Two people carry a 35 kg robot, and the one in front holds it by this bar. It closes a hoop between two ring-shaped spacers whose end faces have their centres 168 mm apart. At each face the hoop's axis runs into the bar turned 29° forward from the line between the centres and 14° upward. The spacers' oval section is 58 × 33 mm. Through each comes a tongue 32 × 16 mm that stands out 14 mm and lies 3.5 mm below the oval's centre. A jerky lift puts 345 N on the middle. It is used with wet gloves and left out in rain and sun. Forty are needed a year.

Both ends point forward and upward, so a straight bar would show a kink at each spacer. I loft the bar through five oval sections. It bows about 25 mm forward in the middle and keeps 56 to 58 mm by 33 throughout, which fills a gloved hand. The bow takes up the forward turn, but not the upward one: the bar sinks about 3 mm toward its middle, so a kink of about 20° in height still shows at each spacer. The joint fits all the same, because the sockets follow the hoop's axis.

That double curve with a hollow inside would need a costly mould for 40 pieces. Sintered PA12 needs none, and paint seals it against dirt and sun.

The wall is 7 mm, and thinner round the sockets at the ends. As a beam on two supports, the middle sees 345 × 168 / 4 = 14,500 N mm. The hollow oval's section modulus is about 5,500 mm³, so the stress is 3 MPa.

Each end has a socket with 0.2 mm of play all round for glue. It is 16 mm deep, 2 more than the tongue, so surplus glue has somewhere to go. The hollow starts at 14 mm and so opens into both sockets, which lets the loose powder out.

CAD program (build123d, mm):

```python
"""Front grip. x points to the robot's tail, y to its right and z up; the origin lies on the ground, midway between the hoop's feet.
The spacers' end faces have their centres at x = -115.5, y = -83.8 and 83.8, z = 508.9."""

import math
from build123d import *

BELT_LOW = 293
HOOP_W, HOOP_T, HOOP_Y, HOOP_CROWN, RING_W = 110, 33, 187, 3, 18
HOOP_FOOT = [((-HOOP_W / 2, HOOP_Y, z), (HOOP_W / 2, HOOP_Y, z), HOOP_T) for z in (BELT_LOW, 325, 357, 388)]
FRONT_HORN = HOOP_FOOT + [((-58, 186, 418), (51, 185, 424), 32), ((-67, 180, 446), (34, 174, 462), 31), ((-84, 164, 469), (2, 152, 494), 30),
                          ((-108, 138, 486), (-42, 122, 512), 31), ((-132, 110, 494), (-82, 88, 515), 33)]
FRONT_GRIP = [((-162, 48, 499), (-108, 39, 512), 33), ((-169, 0, 500), (-113, 0, 511), 33)]
SPIGOT_W, SPIGOT_IN, REAR_SPIGOT_H, REAR_SPIGOT_UP = 32, 14, 7, 8.5
FRONT_SPIGOT_H, FRONT_SPIGOT_UP = 16, -3.5  # set low, because the bar falls away from the hoop's line
CUT = Mode.SUBTRACT


def outline(corners, plane=Plane.XY):
    """The face inside corners (u, v) or (u, v, radius)."""
    spots, bends = [Vector(c[0], c[1]) for c in corners], []
    for k, (corner, here) in enumerate(zip(corners, spots)):
        a, b = (spots[k - 1] - here).normalized(), (spots[(k + 1) % len(spots)] - here).normalized()
        r, half = corner[2] if len(corner) > 2 else 0, math.acos(max(-1, a.dot(b))) / 2
        run = r / math.tan(half)
        bends.append((here + a * run, here + (a + b).normalized() * (r / math.sin(half) - r), here + b * run) if r else (here,))
    edges = []
    for bend, after in zip(bends, bends[1:] + bends[:1]):
        edges += [Edge.make_three_point_arc(*bend)] if len(bend) > 1 else []
        edges += [Edge.make_line(bend[-1], after[0])] if (bend[-1] - after[0]).length > 1e-6 else []
    return plane * Face(Wire(edges))


def hoop_planes(rows):
    """A plane square to the hoop for each row."""
    middles, planes = [(Vector(r[0]) + Vector(r[1])) / 2 for r in rows], []
    for k, row in enumerate(rows):
        across = (Vector(row[1]) - Vector(row[0])).normalized()
        along = middles[min(k + 1, len(rows) - 1)] - middles[max(k - 1, 0)]
        planes.append(Plane(middles[k], across, along - across * along.dot(across)))
    return planes


def oval(row, plane, by=0):
    """Two crowned faces and two round edges."""
    a, b = (Vector(row[1]) - Vector(row[0])).length / 2 - by, row[2] / 2 - by
    r = b - HOOP_CROWN
    big = ((a - r) ** 2 + b ** 2 - r ** 2) / (2 * HOOP_CROWN)
    x, y = (a - r) * big / (big - r), r * (big - b) / (big - r)
    spots = [(x, -y), (a, 0), (x, y), (0, b), (-x, y), (-a, 0), (-x, -y), (0, -b), (x, -y)]
    return plane * Face(Wire([Edge.make_three_point_arc(*spots[k:k + 3]) for k in (0, 2, 4, 6)]))


FRONT_END = hoop_planes(FRONT_HORN)[-1]


def spigot(end, play=0):
    """The tongue that the hoop sends through a spacer into the bar."""
    h, up = (FRONT_SPIGOT_H, FRONT_SPIGOT_UP) if end is FRONT_END else (REAR_SPIGOT_H, REAR_SPIGOT_UP)
    x, y, r = SPIGOT_W / 2 + play, h / 2 + play, 3 + play
    return outline([(-x, up - y, r), (x, up - y, r), (x, up + y, r), (-x, up + y, r)], end)


start, half = FRONT_END.offset(RING_W), [FRONT_HORN[-1], *FRONT_GRIP]
flip = lambda v: Vector(v.X, -v.Y, v.Z)
planes = [start, hoop_planes(half)[1], Plane(hoop_planes(half)[2].origin, hoop_planes(half)[2].x_dir, (0, -1, 0))]
opposite = lambda p: Plane(flip(p.origin), flip(p.x_dir), -flip(p.z_dir))
planes += [opposite(p) for p in planes[1::-1]]
rows = half + half[1::-1]
mouth = Plane(start.from_local_coords((0, FRONT_SPIGOT_UP, SPIGOT_IN)), start.x_dir, start.z_dir)  # the hollow begins at the tongue's end, 2 before the socket's
with BuildPart() as grip:
    loft([oval(r, p) for r, p in zip(rows, planes)])
    loft([oval(r, p, 7) for r, p in zip(rows, [mouth, *planes[1:-1], opposite(mouth)])], mode=CUT)
    socket = Solid.extrude(spigot(FRONT_END, 0.2), FRONT_END.z_dir * (RING_W + SPIGOT_IN + 2))
    add([socket, socket.mirror(Plane.XZ)], mode=CUT)

result = grip.part
```
